- Encloses the greased gears of a robot's turn drive and carries the motor.
- Datum: underside of the reducer's 370 mm flange; z down.
- Reducer: body 285 mm across and 45 deep; on a 340 mm circle, eight M12 heads from 22.5 degrees, and M8 threads every 45 degrees except at 180.
- Centre gear: 245 mm across, z = 46 to 71.
- Pinion: 60 mm across, at x = -147.5, same level; its 44 mm hub ends at 87, 13 mm from the motor's face.
- Motor: 130 mm square, 110 mm spigot, four M8 on 145 mm, 13 kg.
- A turning 70 mm cable tube leaves below.
- Underneath: two sensors at radius 62 and a cable bracket on M6 at (0, -150) and (90, -150).
- A gusset stands at x = -225.
- Tooth force 1 kN; gear backlash 0.3 mm.
- 30 a year.

This case sets the gears' centre distance, so motor seat and reducer bore belong in one solid piece. I mill it from 6061 plate, 100 mm high, which puts the motor's face where the pinion needs it.

The 285.2 mm bore fits over the reducer's body. Its play can shift the centres by 0.12 mm, which costs 0.09 mm of the 0.3 mm backlash.

A 140 mm square lobe carries the motor and stays 7.5 mm from the gusset. The pinion's room, 68 mm across, is cut from below and stops 3 mm above the teeth. The top face there stays whole for the O-ring.

Seven M8 screws hold the case, none over the pinion. Pockets clear the M12 heads. The 23 mm floor takes blind motor threads, the sensors, the bracket and a lip seal round the cable tube. Grease goes in through a nipple in the floor until it shows at a vent in the side.

CAD program (build123d, mm):

```python
"""Gear case."""

import math
from collections import namedtuple
from functools import cache
from build123d import *

def grid(xs, ys):
    return [(x, y) for x in xs for y in ys]


def both(*values):
    return [sign * v for v in values for sign in (-1, 1)]


def polar(radius, angle):
    return radius * math.cos(math.radians(angle)), radius * math.sin(math.radians(angle))


def bolt_circle(d, count, start=0, centre=(0, 0)):
    return [(centre[0] + x, centre[1] + y) for x, y in (polar(d / 2, start + 360 * k / count) for k in range(count))]


CLEARANCE = {3: 3.4, 4: 4.5, 5: 5.5, 6: 6.6, 8: 9, 10: 11, 12: 13.5, 16: 17.5}
COUNTERBORE = {3: 6.5, 4: 7.5, 5: 9.5, 6: 11, 8: 15, 10: 18, 12: 20}
FLUSH = {m: m + 1 for m in COUNTERBORE}  # depth of a counterbore that takes the whole head
GROOVE_W = 4
GROOVE_DEPTH = 2.3
LEAD_IN = 0.5
LOOSE_PLAY = 0.2
LOOP_MOVING_X = 45
BRACKET_SCREWS = grid([LOOP_MOVING_X - 45, LOOP_MOVING_X + 45], [-150])
SENSOR_PITCH = 20
Servo = namedtuple("Servo", "flange thick spigot spigot_h pcd screw stator brake encoder shaft shaft_l key key_h")
BIG_SERVO = Servo(130, 12, 110, 6, 145, 8, 140, 42, 28, 22, 50, 8, 3)
CARRIAGE_Z = 1070
RV_FLANGE = 370
RV_FLANGE_T = 25
RV_BODY = 285
RV_CIRCLE = 340
RV_SCREWS = bolt_circle(RV_CIRCLE, 8, 22.5)
MODULE = 2.5
WHEEL_TEETH = 96
PINION_TEETH = 22
GEAR_W = 25
GEAR_Z = 974
PINION_X = -MODULE * (WHEEL_TEETH + PINION_TEETH) / 2
GEAR_CASE_H, GEAR_CASE_FLOOR, GEAR_CASE_LOBE, GEAR_CASE_SUNK, PINION_ROOM = 100, 23, 140, 16, 68
GEAR_CASE_SCREWS, GEAR_CASE_RING, MOTOR_RING = [polar(RV_CIRCLE / 2, angle) for angle in range(-135, 136, 45)], 300, 120
NIPPLE, NIPPLE_AT, VENT, VENT_ANGLE, VENT_Z = (8, 10, 14, 6.5), (100, -60), (10, 14, 14, 12), 247.5, 47
GEAR_CASE_Z = CARRIAGE_Z - RV_FLANGE_T - GEAR_CASE_H
CABLE_TUBE_D = 70
LIP_SEAL_D, LIP_SEAL_W = 85, 8
TURN_SENSOR_R = 62


def spots(way, points):
    """Places on a face, each with its z pointing out of the face."""
    return [Plane(origin=p, z_dir=way).location for p in points]


def up(z, points=((0, 0),)):
    return [Pos(x, y, z) for x, y in points]


def down(z, points=((0, 0),)):
    return [Pos(x, y, z) * Rot(180, 0, 0) for x, y in points]


def along_x(sign, x, points):
    return spots((sign, 0, 0), [(x, y, z) for y, z in points])


def about(centre, points):
    return [(centre[0] + x, centre[1] + y) for x, y in points]


HANGING = (Align.CENTER, Align.CENTER, Align.MAX)


def drill(places, d, depth):
    """Plain holes; a tapped hole is drawn at its major diameter."""
    with Locations(*places):
        Cylinder(d / 2, depth, align=HANGING, mode=Mode.SUBTRACT)


def screw_holes(places, m, depth, sunk=0):
    drill(places, CLEARANCE[m], depth)
    if sunk:
        drill(places, COUNTERBORE[m], sunk)


def flare(places, d, mouth):
    with Locations(*places):
        Cone(d / 2, mouth / 2, (mouth - d) / 2, align=HANGING, mode=Mode.SUBTRACT)


def seat(places, d, depth):
    """A bore that locates something, with its lead-in."""
    drill(places, d, depth)
    flare(places, d, d + 2 * LEAD_IN)


def ring_groove(places, d):
    """The face groove for an O-ring of that mean diameter."""
    with BuildSketch(*[Plane(p) for p in places]) as groove:
        Circle((d + GROOVE_W) / 2)
        Circle((d - GROOVE_W) / 2, mode=Mode.SUBTRACT)
    extrude(groove.sketch, -GROOVE_DEPTH, mode=Mode.SUBTRACT)


def servo_screws(servo):
    return bolt_circle(servo.pcd, 4, 45)


SENSOR_SCREWS = grid(both(SENSOR_PITCH / 2), [0])
TURN_SENSORS = [Rot(0, 0, angle) * Pos(TURN_SENSOR_R, 0, 0) * Rot(180, 0, 90) for angle in (0, 180)]  # home and limit
VENT_PLACE = Rot(0, 0, VENT_ANGLE) * along_x(1, RV_FLANGE / 2, [(0, VENT_Z)])[0]


@cache
def make_gear_case():
    """Centred on the reducer's body and sealed all round; filled through the nipple in its floor until grease shows at the vent.
    Drawn with z up from its underside; the brief's datum is the top face, at z = 100 here. x and y are the brief's."""
    motor = [(PINION_X, 0)]
    with BuildPart() as case:
        with BuildSketch() as plan:
            Circle(RV_FLANGE / 2)
            with Locations(motor):
                RectangleRounded(GEAR_CASE_LOBE, GEAR_CASE_LOBE, 12)
            fillet(plan.vertices().filter_by(lambda v: abs(math.hypot(v.X, v.Y) - RV_FLANGE / 2) < 0.01 and v.X < 0), 12)
        extrude(amount=GEAR_CASE_H)
        seat(up(GEAR_CASE_H), RV_BODY + LOOSE_PLAY, GEAR_CASE_H - GEAR_CASE_FLOOR)
        ring_groove(up(GEAR_CASE_H), GEAR_CASE_RING)
        drill(up(GEAR_CASE_H, RV_SCREWS), COUNTERBORE[12], FLUSH[12] + 1)
        screw_holes(down(0, GEAR_CASE_SCREWS), 8, GEAR_CASE_H, GEAR_CASE_SUNK)
        # the motor's seat, and the room for its pinion
        seat(down(0, motor), BIG_SERVO.spigot, BIG_SERVO.spigot_h + 1)
        drill(down(0, motor), PINION_ROOM, GEAR_Z + GEAR_W + 3 - GEAR_CASE_Z)
        ring_groove(down(0, motor), MOTOR_RING)
        drill(down(0, about(motor[0], servo_screws(BIG_SERVO))), 8, 15)
        drill(down(0), CABLE_TUBE_D + 4, GEAR_CASE_FLOOR)
        seat(down(0), LIP_SEAL_D, LIP_SEAL_W)
        drill(down(0, [NIPPLE_AT]), NIPPLE[0], GEAR_CASE_FLOOR)
        drill([VENT_PLACE], VENT[0], (RV_FLANGE - RV_BODY) / 2 + 1)
        drill([sensor * p for sensor in TURN_SENSORS for p in up(0, SENSOR_SCREWS)], 3, 9)
        drill(down(0, BRACKET_SCREWS), 6, 14)
    return case.part


result = make_gear_case()
```
